This panel closes the back of a robot's cabinet and comes off each time the tank is descaled. Heights are from the ground and x from the centre line: it covers a 240 mm wide rear face and two 113 mm faces at 45°, between a base cover ending at 256.5 mm and a hood ending at 866 mm. The 45° faces have 25 mm returns behind them, with M4 nuts 15 mm from their outer creases at 290, 560 and 830 mm. Staff need access to a 58 mm filler cap that leans out about 620 mm up, sight of the tank's level from 410 to 560 mm, and access to a drain cock and 50 mm chute at x = 84, below 350 mm. A fan with a 56 mm bore draws its air through the panel, and a 14 mm push-in sensor sits in each 45° face at 800 mm. The need is 150 a year.

Three flat faces and no load suggest one laser-cut blank of 1.2 mm DC01 with two 45° bends, powder coated. The bends make it stiff enough for six screws to hold it, through 5 mm holes that forgive the folding error.

It runs from 257.5 to 865 mm high, with a 1 mm gap at each end. The filler window is 96 mm wide, from 590 to 690 mm, so the panel lifts off over the fitted cap. The level shows through an 8 mm slot. The drain opening is 76 mm wide and open at the bottom, so the panel also passes cock and chute without either being removed.

Fourteen slots of 70 × 4 mm let the air in. Together they give about 3,900 mm², against 2,460 mm² in the fan's bore, so they throttle it little.

CAD program (CadQuery, mm):

```python
"""Rear panel."""

import math
import cadquery as cq

WIDTH, DEPTH, CORNER = 400, 420, 80
BASE_TOP = 257
DECK_Z = 900
SKIN_T = 1.2
LAP_SCREW = 15
SLOT_Z = 194
SONAR_HOLE = 14
REAR_PRESENCE_Z = 800  # the rear pair
FILLER_WINDOW, SIGHT_SLOT, DRAIN_WINDOW = (96, 590, 690), (8, 410, 560), (76, 352)  # in the rear panel: width, then lower and upper edge, for the drain only the upper
REAR_LAP_Z = (290, 560, 830)
HOOD_SKIRT = 34
DRAIN_AT = (84, 166)
CHUTE_W = 50
REAR_RIGHT, REAR, REAR_LEFT = 5, 6, 7


def octagon(w, d, cut):
    """Corners of a rectangle with cut corners, anticlockwise from the left side's rear end."""
    x, y = w / 2, d / 2
    return [(-x, y - cut), (-x, cut - y), (cut - x, -y), (x - cut, -y), (x, cut - y), (x, y - cut), (x - cut, y), (cut - x, y)]


def plan(grow=0.0):
    return octagon(WIDTH + 2 * grow, DEPTH + 2 * grow, CORNER + grow * (2 - math.sqrt(2)))


def facet(k, grow=0.0):
    """The plane of one face of the body: x along it from its middle, y up from the floor, z outward."""
    a, b = cq.Vector(*plan(grow)[k]), cq.Vector(*plan(grow)[(k + 1) % 8])
    along = (b - a).normalized()
    return cq.Plane((a + b) * 0.5, along, along.cross(cq.Vector(0, 0, 1)))


def half(k):
    return math.dist(plan()[k], plan()[(k + 1) % 8]) / 2


def rear_line(t):
    step = 2 / math.sqrt(2)
    (x, y), *middle = plan(t)[5:]
    return [(x - step, y + step), *middle, (step - x, y + step)]


def window(x, wide, low, high, r):
    """Cutter for a window in the rear face, with rounded corners."""
    return (
        cq.Workplane(facet(REAR, SKIN_T))
        .center(x, (low + high) / 2)
        .rect(wide, high - low)
        .extrude(-SKIN_T)
        .edges("|Y")
        .fillet(r)
    )


# the bent sheet: inner bend radius SKIN_T, outer 2 * SKIN_T
outer = rear_line(SKIN_T)
x, y = outer[0]
lap = SKIN_T / math.sqrt(2)
inner = [(x - lap, y - lap), *plan()[6:], (lap - x, y - lap)]
panel = (
    cq.Workplane("XY", origin=(0, 0, BASE_TOP + 0.5))
    .polyline(outer + inner[::-1])
    .close()
    .extrude(DECK_Z - HOOD_SKIRT - BASE_TOP - 1.5)
)
panel = panel.edges("|Z").edges(">>Y[-2]").fillet(SKIN_T)
panel = panel.edges("|Z").edges(">Y").fillet(2 * SKIN_T)

# lap screws and presence sensors
for k, s in ((REAR_RIGHT, -1), (REAR_LEFT, 1)):
    face = facet(k, SKIN_T)
    screws = [(s * (half(k) - LAP_SCREW), z) for z in REAR_LAP_Z]
    panel = panel.cut(cq.Workplane(face).pushPoints(screws).circle(2.5).extrude(-3))
    panel = panel.cut(cq.Workplane(face).center(0, REAR_PRESENCE_Z).circle(SONAR_HOLE / 2).extrude(-3))

# the fan's air inlet
panel = panel.cut(
    cq.Workplane(facet(REAR, SKIN_T))
    .center(0, 812)
    .rarray(120, 10, 2, 7)
    .slot2D(70, 4)
    .extrude(-SKIN_T)
)

for wide, low, high in (FILLER_WINDOW, SIGHT_SLOT):  # the level shows through the tank's wall
    panel = panel.cut(window(0, wide, low, high, min(16, 0.45 * wide)))

# open below, for cock and chute
drain_x = -DRAIN_AT[0] - CHUTE_W / 2 - 2 + DRAIN_WINDOW[0] / 2
panel = panel.cut(window(drain_x, DRAIN_WINDOW[0], SLOT_Z, DRAIN_WINDOW[1], 10))

result = panel
```
